Two small servo motors in a robot's wrist each drive a toothed belt. This is the pulley on the motor's shaft.

- Shaft: 14 mm, ending 30 mm from the motor's face, with a shoulder of 18 mm diameter at 3 mm. The 5 by 5 by 12 key lies 16.5 to 28.5 mm from the face.
- Belt: HTD 5M, 9 mm wide, its middle 24.75 mm from the motor's face.
- The driven pulley has 24 teeth and must turn 1.25 times as fast as the motor.
- A separate disc, screwed to the shaft's end, guides the belt's outer edge and clamps the pulley against the shoulder.
- Peak torque 1.9 N m; up to 4,800 rpm.
- Mass at the wrist costs payload.
- Two per robot, 600 a year.

The speed ratio sets 24 × 1.25 = 30 teeth, which gives an outside diameter of 46.6 mm. Aluminium 6061 keeps it light, and the load is small: 1.9 N m at the shaft's surface is 270 N on the key.

The toothed length is 11.5 mm, so the 9 mm belt has 2.5 mm of side play. One flange, 52 mm across and 1.5 thick, is turned on at the motor's side. The outer side stays open for the separate disc, so the belt slides on from the end.

A slim 22 mm hub, 14.5 long, carries the teeth out to the belt's plane. It can be slim because nearly all of the key lies under the flange and the teeth. The whole pulley is 27.5 mm long and ends 0.5 mm beyond the shaft, so the disc clamps the pulley and not the shaft. It is turned, then grooved on the mill, and the keyway is broached.

The model, in CadQuery:

```python
"""Wrist drive pulley. z = 0 is the hub's end on the shaft's shoulder, 3 mm from the motor's face; z points away from the motor."""

import math
import cadquery as cq

LEAD = 0.5
EDGE = 0.3

# Wrist motor
PILOT_LENGTH = 3
SHAFT = 14
KEY = 5  # DIN 6885 A: width and height

BELT_PITCH = 5
BELT_LAND = 0.57
GROOVE_WIDTH = 3.3
GROOVE_DEPTH = 2.2
DRIVE_TEETH = 30

FORK_FLOOR = 52
PULLEY_END = 82.5
PULLEY_RIM = 1.5
WRIST_FACE = 11.5

pulley_d = round(DRIVE_TEETH * BELT_PITCH / math.pi - 2 * BELT_LAND, 2)
hub = PULLEY_END - WRIST_FACE - PULLEY_RIM - FORK_FLOOR - PILOT_LENGTH
start = hub + PULLEY_RIM
end = start + WRIST_FACE
bore_r = SHAFT / 2
hub_r = (SHAFT + 8) / 2
rim_r = (round(pulley_d) + 5) / 2
keyway_top = SHAFT / 2 + KEY / 2 - 0.2

# Hub, one flange and the length to be toothed
wheel = (
    cq.Workplane("XZ")
    .polyline([
        (bore_r + LEAD, 0),
        (hub_r - EDGE, 0),
        (hub_r, EDGE),
        (hub_r, hub),
        (rim_r, hub),
        (rim_r, start),
        (pulley_d / 2, start),
        (pulley_d / 2, end),
        (bore_r + EDGE, end),
        (bore_r, end - EDGE),
        (bore_r, LEAD),
    ])
    .close()
    .revolve(360, (0, 0, 0), (0, 1, 0))
)

# Belt grooves
grooves = (
    cq.Workplane("XY", origin=(0, 0, end))
    .polarArray(pulley_d / 2, 0, 360, DRIVE_TEETH)
    .slot2D(2 * GROOVE_DEPTH, GROOVE_WIDTH)
    .extrude(-WRIST_FACE)
)

# Hub keyway
keyway = cq.Workplane("XY").box(keyway_top, KEY, end, centered=(False, True, False))

result = wheel.cut(grooves).cut(keyway)
```
